We need a petrol tank for an unmanned aeroplane, removable for inspection. The datum is the floor, on the centreline, at the front stop.

- It holds at least 18 litres of petrol and oil mixture.
- The space is 621.5 mm long, from the stop to the firewall, and 176 mm high. Foam pads, 16 mm thick when free, are squeezed in at both ends and on top.
- It goes in from the front through an opening 232 mm wide and 168 mm high, whose upper corners have a 25 mm radius. The floor's edges turn up 25 mm and stand 226.6 mm apart.
- A filler comes straight down 70 mm behind the stop. Its rubber bung wants a 35 mm hole.
- The outlet is in the front face, 127.5 mm above the floor. Its bung wants a 13 mm hole.
- Loads reach 3.5 g.
- 40 a year.

Forty a year is too few for a blow mould, and a welded metal tank has seams that can leak. Rotational moulding in HDPE gives a seamless hollow body from a simple mould, and the material stands petrol.

The outside is 219 x 597.5 x 162 mm. That leaves 6.5 mm at each side of the opening and 6 mm on top while the new tank slides in, and for the squeezed pads 12 mm at each end and 14 mm on top. The pads also take up the scatter in length and height that this process brings. Between the floor's edges there is 3.8 mm a side.

The tank needs that room once it has held petrol. HDPE takes petrol up and grows by about 2%. A tank 224 mm wide would go in new, but grow 4.5 mm where 2.6 mm is free, jam between the floor's edges and not come out for inspection. This one swells to 223.4 x 165.2 mm. That leaves 1.6 mm a side between the floor's edges and 2.8 mm under the top of the opening, so it still slides out. The width has to be checked on each tank: new, it may be 222 mm at most. The 12 mm that it grows in length squeezes the end pads to 6 mm each.

With a 2.2 mm wall, the inside measures 214.6 x 593.1 x 157.6 mm, which is 20.1 litres, or about 19.6 after the rounded edges. All edges have a 25 mm radius, so the powder flows and the wall stays even there. At 3.5 g the fuel weighs about 490 N, spread over the floor. The two holes are drilled after moulding.

The model, in FreeCAD:

```python
"""Fuel tank. The origin is on the floor under the tank's middle, 310.75 mm behind the stop; y runs aft, z up.

FIREWALL_Y, DECK_Z, FILLER_Y and PICKUP_Z are in the aeroplane's axes, where the stop is at y = -170 and the floor at z = -199.5.
"""

import FreeCAD as App
import Part
from FreeCAD import Vector

DOWN = Vector(0, 0, -1)
AFT = Vector(0, 1, 0)
FIREWALL_Y = 451.5
DECK_Z = -22
DECK_T = 1.5
TANK = (219, 597.5, 162)  # petrol swells it by 2%, and it must still slide out
TANK_ROOM = 176  # from the floor up to the deck
TANK_R = 25
TANK_WALL = 2.2
FILLER = 30
FILLER_Y = -100
TANK_PAD = (150, 30, 12)
PICKUP = 8
PICKUP_Z = -72
TANK_SEAL = 5


def drill(piece, bores):
    """Cuts the holes from the piece. A hole: its mouth, the way in, diameter, depth."""
    tools = [Part.makeCylinder(d / 2, depth + 1, at - way * 0.5, way) for at, way, d, depth in bores]
    return piece.cut(tools)


TANK_Y, TANK_Z = FIREWALL_Y - TANK_PAD[2] - TANK[1] / 2, DECK_Z - DECK_T - TANK_ROOM
TANK_HOLES = [
    (Vector(0, FILLER_Y - TANK_Y, TANK[2]), DOWN, FILLER + TANK_SEAL, TANK_WALL),
    (Vector(0, -TANK[1] / 2, PICKUP_Z - TANK_Z), AFT, PICKUP + TANK_SEAL, TANK_WALL),
]


def tank_body(inset):
    length, width, height = (size - 2 * inset for size in TANK)
    body = Part.makeBox(length, width, height, Vector(-length / 2, -width / 2, inset))
    return body.makeFillet(TANK_R - inset, body.Edges)


tank = tank_body(0).cut(tank_body(TANK_WALL))  # 19.6 litres
tank = drill(tank, TANK_HOLES)

result = tank
Part.show(result)
```
